Grass is cut by thin blades that swing under a spinning disc, and this part holds one blade and serves as its pivot. The blade is 0.6 mm thick, has a 6.3 mm hole and pulls sideways with 18 N; the disc has an M4 thread, 8 mm deep, behind a flat seat 11 mm across, and a guard ends 8 mm below that seat, beyond which nothing may reach. Owners undo it with a common hand tool to change blades, in a place that is always wet; 60,000 are needed a year for production.

The blade must swing while the screw is tight, so a shoulder, 6 mm across and 1 mm long, seats on the disc and leaves the blade 0.4 mm of play. The 9.6 mm head keeps the blade on and is 3 mm high, so it ends 4 mm below the seat, well above the guard's edge.

Stainless 304 resists the wet. At this number heading from wire suits it: the shank is extruded, a second blow forms head and socket, and thread and relief are rolled. The relief, 3 mm across and 1.4 mm long, lets the shoulder seat fully.

That relief is the weakest section. The blade's pull acts 0.7 mm from the seat: 18 x 0.7 / 2.65 = 5 MPa in bending. The socket takes a 3 mm hex key and is 2 mm deep.

Friction alone wouldn't keep the swinging blade from working the screw loose, and a lost screw throws a blade. So the thread carries a nylon locking patch, 4 mm long and starting 1.5 mm from the tip. The solid doesn't show it, so the order for the screws must name it. The patch wears each time the screw is undone, so new blades must come with new screws.

The part in build123d (millimetres):

```python
"""Blade screw."""

import math
from build123d import *

def inset(corners, d):
    """The corners of the outline that runs d further in."""
    spots = [Vector(c[0], c[1]) for c in corners]
    hand = math.copysign(1, sum(a.cross(b).Z for a, b in zip(spots, spots[1:] + spots[:1])))
    moved = []
    for before, spot, after, corner in zip(spots[-1:] + spots, spots, spots[1:] + spots[:1], corners):
        u, v = (spot - before).normalized(), (after - spot).normalized()
        new = spot + Vector(-u.Y - v.Y, u.X + v.X) * (hand * d / (1 + u.dot(v)))
        r = corner[2] if len(corner) > 2 else 0
        moved.append((new.X, new.Y, r and max(r - math.copysign(1, hand * u.cross(v).Z) * d, 0.4)))
    return moved


def outline(corners, d=0):
    """A closed wire of lines and corner arcs."""
    corners = inset(corners, d)
    spots, runs = [Vector(x, y) for x, y, _ in corners], []
    for before, spot, after, (_, _, r) in zip(spots[-1:] + spots, spots, spots[1:] + spots[:1], corners):
        u, v = (before - spot).normalized(), (after - spot).normalized()
        half = math.radians(u.get_angle(v)) / 2
        reach = r and min(r / math.tan(half), 0.49 * (before - spot).length, 0.49 * (after - spot).length)
        runs.append([spot + u * reach, spot + (u + v).normalized() * reach * (1 - math.sin(half)) / math.cos(half), spot + v * reach] if r else [spot])
    edges = []
    for run, following in zip(runs, runs[1:] + runs[:1]):
        edges += [Edge.make_three_point_arc(*run)] if len(run) > 1 else []
        edges.append(Edge.make_line(run[-1], following[0]))
    return Wire(edges)


def revolved(corners, d=0):
    """A section (r, z), turned about z."""
    return Solid.revolve(Face(Plane.XZ * outline(corners, d)), 360, Axis.Z)


SHOULDER_D = 6
SHOULDER_L = 1
BLADE_SCREW_L = 8
RELIEF_D = 3
RELIEF_L = 1.4


def blade_screw_profile(shank_d, relieved=False):
    """z = 0 is the shoulder's face."""
    r = shank_d / 2
    neck = [(RELIEF_D / 2, 0), (RELIEF_D / 2, RELIEF_L), (r, RELIEF_L)] if relieved else [(r, 0)]
    return [(0, -SHOULDER_L - 3), (4.2, -SHOULDER_L - 3), (4.8, -SHOULDER_L - 2.4), (4.8, -SHOULDER_L), (SHOULDER_D / 2, -SHOULDER_L), (SHOULDER_D / 2, 0), *neck, (r, BLADE_SCREW_L - 0.5),
            (r - 0.5, BLADE_SCREW_L), (0, BLADE_SCREW_L)]


with BuildPart() as screw:
    add(revolved(blade_screw_profile(4, True)))  # M4, with a nylon locking patch from z = 2.5 to 6.5 that isn't drawn
    with BuildSketch(Plane.XY.offset(-SHOULDER_L - 3)):
        RegularPolygon(1.5, 6, major_radius=False)
    extrude(amount=2, mode=Mode.SUBTRACT)

result = screw.part
```
